To recharge its closing spring, a circuit breaker turns a 100-tooth wheel of module 4 and 25.4 mm face width, and we need the pinion that drives it at a centre distance of 236 mm. Four teeth are missing from the wheel, so that the motor can run out when the spring is charged; when the spring is released, the wheel starts to turn by itself and its first tooth after the gap strikes a pinion that stands at any angle. The pinion sits on a shaft's hexagon, 31.88 mm across flats and 25.1 mm long, and is clamped endwise. Seen from the shaft's free end it turns anticlockwise; a freewheel lets it run ahead of the motor, and a backstop keeps it from turning back. It transmits 306 N m while charging, for 10,000 operations outdoors. Production is 300 a year.

A centre distance of 236 mm with 100 teeth of module 4 leaves 18 teeth for the pinion. At its 36 mm pitch radius, 306 N m makes 8.5 kN on the tooth. By Lewis that is 8500 / (25.4 x 4 x 0.31) = 270 MPa at the root, and the wheel's re-entry adds shocks. I therefore hob it from 16MnCr5 and case-harden it.

The re-entry also shapes the tips. Two flat tooth tops could meet head on and jam. I mill each tip to a slope of 30° that falls towards the tooth's back and leaves no flat land, so the wheel's first tooth slides off it into mesh. But the pinion also fits its hexagon turned over, and the slopes would then press it back against the backstop, where it can jam. So I engrave the word OUT on its outer face before hardening, 5 mm high and 0.3 mm deep, between the seat and the teeth. The clamping washer covers the word, so the fitter reads it before the washer goes on; afterwards the tips still show it, as seen from outside they must fall away clockwise.

The hexagon seat is broached before hardening and can move a little in the furnace. At 32 mm across flats it has 0.12 mm of play on the shaft for that. Small 3 mm reliefs in its corners avoid sharp notches in the hard steel, and 11 mm of metal remains between them and the tooth roots.

CAD program (build123d, mm):

```python
"""Charging pinion. Its outer face is at z = 25.4; seen from there, it turns anticlockwise."""

from math import acos, atan2, cos, degrees, dist, pi, radians, sin, tan
from build123d import *

FLANGE_BOLTS = 6
CORNER_RELIEF = 3
POLE_HEX = 32
PLATE_T = 25.4
WHEEL_MODULE = 4
PINION_TEETH = 18
BACKLASH, ROOT_FILLET = 0.04, 0.45  # in modules
POINT_ANGLE = 30
POINT_OFF = 1.4
MARK_Y, MARK_H, MARK_W, MARK_LINE, MARK_DEEP = 23, 5, 3.6, 0.8, 0.3  # the word OUT: its middle, and its letters' height, width, stroke and depth
UP = (Align.CENTER, Align.CENTER, Align.MIN)
CUT = Mode.SUBTRACT


def polar(radius, angle, centre=(0, 0)):
    return centre[0] + radius * cos(radians(angle)), centre[1] + radius * sin(radians(angle))


def heading(a, b):
    return degrees(atan2(b[1] - a[1], b[0] - a[0]))


def bolt_circle(pcd, count=FLANGE_BOLTS, start=0, centre=(0, 0)):
    return [polar(pcd / 2, start + k * 360 / count, centre) for k in range(count)]


def toward(a, b, length):
    return polar(length, heading(a, b), a)


def outline(*corners, on=Plane.XY):
    """A polygon; a third number rounds that corner, or chamfers it if negative."""
    points = []
    for k, c in enumerate(corners):
        cut = len(c) > 2 and c[2] < 0
        points += [toward(c, corners[n % len(corners)], -c[2]) for n in (k - 1, k + 1)] if cut else [c[:2]]
    if sum(a[0] * b[1] - b[0] * a[1] for a, b in zip(points, points[1:] + points[:1])) < 0:
        points.reverse()
    with BuildSketch() as sketch:
        Polygon(*points, align=None)
        for radius in sorted({c[2] for c in corners if len(c) > 2 and c[2] > 0}):
            spots = [c[:2] for c in corners if c[2:] == (radius,)]
            fillet([v for v in sketch.vertices() if any(dist((v.X, v.Y), s) < 1e-4 for s in spots)], radius)
    return on * sketch.sketch


def hexagon(across, z=0, turn=0):
    with BuildSketch(Plane.XY.offset(z)) as sketch:
        RegularPolygon(across / 2, 6, major_radius=False, rotation=turn)
    return sketch.sketch


def hexagon_corners(across, turn=0):
    return bolt_circle(across / cos(pi / 6), 6, turn)


def gear(module, teeth):
    """Involute teeth of 20 degrees with backlash; tooth 0 lies on +x."""
    pitch = module * teeth / 2
    base, root, tip = pitch * cos(radians(20)), pitch - 1.25 * module, pitch + module
    involute = lambda r: degrees(tan(acos(base / r)) - acos(base / r))
    flank = lambda r, side: polar(r, side * (90 / teeth + degrees(BACKLASH * module / 2 / pitch) - involute(pitch) + involute(max(r, base))))
    foot, mouth = max(base, root), tip + module / 4
    with BuildSketch(mode=Mode.PRIVATE) as gap:
        with BuildLine():
            for side in (-1, 1):
                ThreePointArc(*[flank(r, side) for r in (foot, pitch, mouth)])
                if foot > root:
                    Line(flank(root, side), flank(foot, side))
            ThreePointArc(flank(root, -1), (root, 0), flank(root, 1))
            Line(flank(mouth, -1), flank(mouth, 1))
        make_face()
        fillet(gap.vertices().group_by(Axis.X)[0], ROOT_FILLET * module)
    with BuildSketch() as sketch:
        Circle(tip)
        with PolarLocations(0, teeth, 180 / teeth):
            add(gap.sketch, mode=CUT)
    return sketch.sketch


def relieved_seat(across, height):
    """A hexagon through a hardened hub; small radii relieve its corners."""
    extrude(hexagon(across), height, mode=CUT)
    holes(CORNER_RELIEF, 0, height, hexagon_corners(across))


def rounds(d, z0, z1, places=((0, 0),), on=Plane.XY, mode=Mode.ADD):
    """Round bosses between two heights over a plane."""
    with Locations(*[on.location * Pos(x, y, min(z0, z1)) for x, y in places]):
        Cylinder(d / 2, abs(z1 - z0), align=UP, mode=mode)


def holes(d, z0, z1, places=((0, 0),), on=Plane.XY):
    rounds(d, z0, z1, places, on, CUT)


def spots(places, points):
    """Where these points lie once each place has moved or turned them."""
    return [tuple((place * Pos(*p)).position)[:2] for place in places for p in points]


def tooth_points():
    """The corners cut from the backs of the pinion's teeth; the wheel's first tooth after its gap slides off them into mesh."""
    crest = (WHEEL_MODULE * (PINION_TEETH / 2 + 1), POINT_OFF)
    high, low = polar(1, 90 - POINT_ANGLE, crest), polar(-5, 90 - POINT_ANGLE, crest)
    return [spots([Rot(0, 0, k * 360 / PINION_TEETH)], [high, low, (high[0], low[1])]) for k in range(PINION_TEETH)]


def engrave_out():
    """The word OUT on the outer face, since the pinion also fits its hexagon turned over."""
    floor, rise = PLATE_T - MARK_DEEP, (MARK_H - MARK_LINE) / 2
    with Locations(*[(x, MARK_Y, floor) for x in (-6.4, -3.6, -1.4, 1.4, 5)]):  # upright strokes
        Box(MARK_LINE, MARK_H, MARK_DEEP, align=UP, mode=CUT)
    with Locations(*[(x, MARK_Y + way * rise, floor) for x, way in ((-5, 1), (-5, -1), (0, -1), (5, 1))]):  # level strokes
        Box(MARK_W, MARK_LINE, MARK_DEEP, align=UP, mode=CUT)


with BuildPart() as part:
    extrude(gear(WHEEL_MODULE, PINION_TEETH), PLATE_T)
    for corners in tooth_points():
        extrude(outline(*corners), PLATE_T, mode=CUT)
    relieved_seat(POLE_HEX, PLATE_T)
    engrave_out()

result = part.part
```
